- Props up the shoulder of a tow tractor's plastic hood where people lean on it.
- The hood is 3 mm ABS. It lifts off for service, and the rib goes with it.
- Datum: tractor centreline, top of the steel deck plate under the hood.
- Height of the hood's underside at the rib's front face, by distance from the centreline: 104 mm as far as 261, then 96 at 345, 80.5 at 390, 62 at 410 and 38.5 at 423. Further back it is slightly higher.
- A fixed panel's lip stands at 205 mm, and the chassis wall at 427 mm.
- Load: 300 N downward from a hand, all of it on this rib.
- 240 a year, used on both sides.

ABS suits this rib because it bonds well to the ABS hood and moves with it in heat. It is routed from 10 mm sheet, thick enough to give the glue a proper face and to stand up without a foot. A laser would melt and char ABS this thick, and give off poisonous fumes.

Its top follows the hood's underside 0.2 mm lower, for the glue. The router cuts square, so I fit the curve at the front face, where the hood is lowest. Toward the rear face the gap opens, to nearly 3 mm at the outer end, and the glue has to fill that wedge. So it must be a gap-filling two-part methacrylate; a solvent cement would shrink and leave the wedge hollow.

The bottom is straight and only rests on the deck plate, so the hood lifts off freely. The rib runs from 209 to 423 mm, 4 mm clear of the lip and of the wall. Strength is no issue: 300 N on even 40 mm of its length is 0.75 MPa.

The part in CadQuery (millimetres):

```python
"""Front hood rib. In the solid, y is from the tractor's centreline, z from the floor (the deck plate's top is at 965.04), and x from the middle of the rib's thickness."""

import math
import cadquery as cq


def sin(angle):
    return math.sin(math.radians(angle))


def cos(angle):
    return math.cos(math.radians(angle))


def tan(angle):
    return math.tan(math.radians(angle))


SHEET = 3.04
HALF = 430
INNER = HALF - SHEET
KNEE_Z = 962
BAND_Z = 1025
DECK_PLATE_Z = KNEE_Z + SHEET
LEAN = 5
TURNS = (20, 68, 90 - LEAN)
DECK_Z = 1072
CROWN = (1090, DECK_Z, 260, 225, 1370)  # x and z where the arcs begin, and their radii
ARCH = (850, BAND_Z, 620, 235, 1150)
HOOD_WALL, HOOD_GAP, HOOD_ROLL, BATTEN_T = 3, 0.5, 75, 10
DECK_Y = 205
DECK_GAP = 2
HOOD_RIB_X = (846, 1015)
HOOD_RIB_Y = 423
GLUE_GAP = 0.2


def curve_end(curve):
    """Where a hood curve runs out into its leaning line."""
    x, z, *radii = curve
    for r, a, b in zip(radii, (0, *TURNS), TURNS):
        x, z = x + r * (sin(b) - sin(a)), z + r * (cos(b) - cos(a))
    return x, z


def lean_x(curve, z):
    x_end, z_end = curve_end(curve)
    return x_end + (z_end - z) * tan(LEAN)


NOSE_R = (lean_x(CROWN, 0) - lean_x(ARCH, 0)) * cos(LEAN) / (1 - cos(HOOD_ROLL))
HOOD_FLAT = INNER - HOOD_GAP - NOSE_R * sin(HOOD_ROLL)


def hood_inside(x, y):
    """The height of the hood's underside over the floor."""
    roll = math.degrees(math.asin(max(y - HOOD_FLAT, 0) / (NOSE_R - HOOD_WALL)))
    share = (1 - cos(roll)) / (1 - cos(HOOD_ROLL))
    start, top, radius = (c + (a - c) * share for c, a in zip(CROWN[:3], ARCH))
    return top - radius + math.sqrt((radius - HOOD_WALL * cos(roll)) ** 2 - max(x - start, 0) ** 2)


x = HOOD_RIB_X[1]
inner = DECK_Y + 2 * DECK_GAP

ys = [HOOD_FLAT + (HOOD_RIB_Y - HOOD_FLAT) * sin(k * 9) for k in range(9)] + [HOOD_RIB_Y - 3, HOOD_RIB_Y]
crown = [(y, hood_inside(x, y) - GLUE_GAP) for y in ys]

profile = (
    cq.Workplane("YZ")
    .moveTo(HOOD_RIB_Y, DECK_PLATE_Z)
    .lineTo(inner, DECK_PLATE_Z)
    .lineTo(inner, crown[0][1])
    .lineTo(*crown[0])
)
for middle, stop in zip(crown[1::2], crown[2::2]):
    profile = profile.threePointArc(middle, stop)

result = profile.close().extrude(BATTEN_T / 2, both=True)
```
